Each door of our nitrogen dry cabinet is a pan of 1.2 mm DC01, 598 mm wide and 500 mm high, with a plain rim 17 mm deep. It is powder coated once complete. Its gasket needs a flat seat, flush with the rim's rear edge. Design the piece for the upright sides. One part must serve both, 3,000 a year.

- Measured inward from the door's side, the gasket's foot covers 4 to 18 mm.
- Inside, the rim's top and bottom walls are 497.6 mm apart.
- On the hinge side, a 12 mm round boss runs 40 mm inward from each of those walls. Its axis lies 7.2 mm from the door's side and 7.2 mm behind the front face. A screw head adds 4 mm to its length.
- On the latch side, the handle's clamp begins 31 mm from the door's side.

The gasket presses on this piece with about 25 N, an estimate still to be tested.

The seat and its fixing to the rim make an angle, laser cut and folded from 1.2 mm DC01 like the door, then spot welded in and coated with it.

The rim takes the first 1.2 mm and the angle's own bend rounds off the next 2.4 mm. A 19 mm flange therefore lies flat from 3.6 to 20.2 mm, and the whole gasket foot rests on it.

The other leg is 12 mm deep and gives the spot welds their land. It ends 5 mm behind the door's front face, clear of the door's bend.

A full leg would run into the hinge bosses. Over the last 45 mm at each end it is cut back to 6 mm, so it starts 11 mm behind the front face. There the boss has curved 1.36 mm away from the rim, and the 1.2 mm leg passes. The 45 mm also covers the screw head.

Both ends are cut alike, so one part fits either side. At 497.2 mm long, it has 0.2 mm to spare at each end.

The part in OpenSCAD (millimetres):

```openscad
// Short door frame, centred on its length.
// The gasket's seat lies on z = 0, level with the rim's rear edge, and z runs towards the door's front.
// y runs inward from the rim's inside face, 1.2 mm from the door's side.

$fn = 96;

SKIN = 1.2;
DOOR_H = 500;
FRAME_W = 19;
FRAME_LEG = 12;
BOSS_L = 40;

length = DOOR_H - 2 * SKIN - 0.4;

// Rectangle from the origin, with the corner at the origin rounded.
module rounded_corner(w, h, r) {
    hull() {
        translate([r, r]) circle(r);
        translate([r, 0]) square([w - r, h]);
        translate([0, r]) square([w, h - r]);
    }
}

// Section of folded sheet; bend is the inside radius in thicknesses.
module angle(w, h, t, bend = 1) {
    difference() {
        rounded_corner(w, h, bend * t + t);
        translate([t, t]) rounded_corner(w, h, bend * t);
    }
}

module bar(length) {
    rotate([90, 0, 90])
        linear_extrude(height = length, center = true)
            children();
}

difference() {
    bar(length) angle(FRAME_W, FRAME_LEG, SKIN);
    for (x = [-length / 2, length / 2])
        translate([x, 0, FRAME_LEG])
            cube([2 * BOSS_L + 10, FRAME_W, FRAME_LEG], center = true);
}
```
